This is the surface on which a bench router's customers lay stock of up to 500 x 380 mm and 15 kg, clamp it directly or on a sacrificial board, and cut with up to 200 N; they also want to skim that board flat. It rests on two risers, 54 mm wide and 276 mm long, centred at x ±148.5 mm, with M8 threads at y ±119 mm and 6 mm dowels that stand 8 mm proud at (164.5, 119) and (−132.5, 119). The cutter can come down to 24 mm above the risers and reaches x ±250 mm and y −211 to +169 mm on the table, whose rear is at +y; the gantry's uprights stand at x ±330 mm, and 120 are needed a year.

A plain plate of 562 x 430 x 20 mm leaves about 30 mm round the stock at the sides. To be cut over its full depth, the largest stock must lie 21 mm forward of the middle, which leaves 4 mm at the front and 46 mm at the rear. The top has no slots, so a board lies flat on it, and it stays 4 mm below the cutter's lowest point. Its only holes are four counterbores, 9 mm deep, which put the M8 heads 1 mm under the surface.

Clamping moves to the edges: M6 threads at 50 mm pitch, nine in each side and eleven at the rear. In the middle of 20 mm they keep 7 mm of metal above and below.

Beyond a riser's centre the plate overhangs 132.5 mm. The risers also end 77 mm short of its front and rear edges, so a corner hangs √(132.5² + 77²) = 153 mm from the end of a riser's centre line. The cutter presses at one point, so only a strip about as wide as that is counted: 200 N at the corner bends it about 200 x 153³ / (3 x 69,000 x 102,000) = 0.034 mm.

One dowel enters a round hole, the other a slot, so small errors in their spacing do no harm. The plate is 6061-T6, faced on both sides, and weighs 13 kg.

The model, in CadQuery:

```python
"""Table. The top is plain, to bear the stock or a spoil board; clamps, cleats and a fence are screwed to the edges."""

import math
import cadquery as cq

PITCH = {2: 0.4, 2.5: 0.45, 3: 0.5, 4: 0.7, 5: 0.8, 6: 1, 8: 1.25}
CORE = {2: 1.6, 2.5: 2.05, 3: 2.5, 4: 3.3, 5: 4.2, 6: 5, 8: 6.8}
CLEAR = {2: 2.4, 2.5: 2.9, 3: 3.4, 4: 4.5, 5: 5.5, 6: 6.6, 8: 9}
COUNTERBORE = {2.5: 5, 3: 6.5, 4: 7.5, 5: 9.5, 6: 11, 8: 14}
DOWEL_D = 6
DOWEL_L = 16
SLIP = 6.02
DOWEL_SLOT, DOWEL_DEPTH = (SLIP + 1, SLIP), DOWEL_L / 2 + 1  # the second dowel of a pair stands in a slot
LEAD_IN, REAM_STOCK = 0.5, 0.15
TABLE_W = 562
TABLE_D = 430
TABLE_T = 20
RISER_X = 148.5
TABLE_SCREW_Y = 119
WORK_M, WORK_GRIP, WORK_PITCH, WORK_SIDE, WORK_REAR = 6, 12, 50, 9, 11  # threads in the side and rear edges, for work clamps, a fence or a spoil board's cleats
TABLE_DOWEL_X = 16


def thread_steps(m, grip):
    thread = math.ceil(2 * (grip + 1.5 * PITCH[m])) / 2
    return (m, thread), (CORE[m], thread + 2 * PITCH[m])


def dowel_hole(x, y):
    """A dowel hole upward from the underside, as a solid to cut."""
    slip, ream = SLIP / 2, (DOWEL_D - REAM_STOCK) / 2
    return (
        cq.Workplane("XZ", origin=(x, y, 0))
        .polyline([
            (0, 0),
            (slip + LEAD_IN, 0),
            (slip, LEAD_IN),
            (slip, DOWEL_DEPTH),
            (ream, DOWEL_DEPTH),
            (ream, DOWEL_DEPTH + 1),
            (0, DOWEL_DEPTH + 1),
        ])
        .close()
        .revolve(360, (0, 0, 0), (0, 1, 0))
    )


TABLE_SINK, TABLE_DOWELS = 9, [(x + TABLE_DOWEL_X, TABLE_SCREW_Y) for x in (RISER_X, -RISER_X)]

table = (
    cq.Workplane("XY")
    .box(TABLE_W, TABLE_D, TABLE_T, centered=(True, True, False))
    .faces(">Z")
    .workplane(origin=(0, 0, TABLE_T))
    .rarray(2 * RISER_X, 2 * TABLE_SCREW_Y, 2, 2)
    .cboreHole(CLEAR[8], COUNTERBORE[8], TABLE_SINK)
)

# a hole for the first dowel, and for the second a slot along the line between them
slot = cq.Workplane("XY", origin=(*TABLE_DOWELS[1], 0)).slot2D(*DOWEL_SLOT).extrude(DOWEL_DEPTH)
table = table.cut(dowel_hole(*TABLE_DOWELS[0])).cut(slot)

# blind threads for screws that go in by WORK_GRIP
(thread_d, thread_depth), (core_d, core_depth) = thread_steps(WORK_M, WORK_GRIP)
for edge, count in ((">X", WORK_SIDE), ("<X", WORK_SIDE), (">Y", WORK_REAR)):
    table = (
        table.faces(edge)
        .workplane(origin=(0, 0, TABLE_T / 2))
        .rarray(WORK_PITCH, 1, count, 1)
        .cboreHole(core_d, thread_d, thread_depth, core_depth)
    )

result = table
```
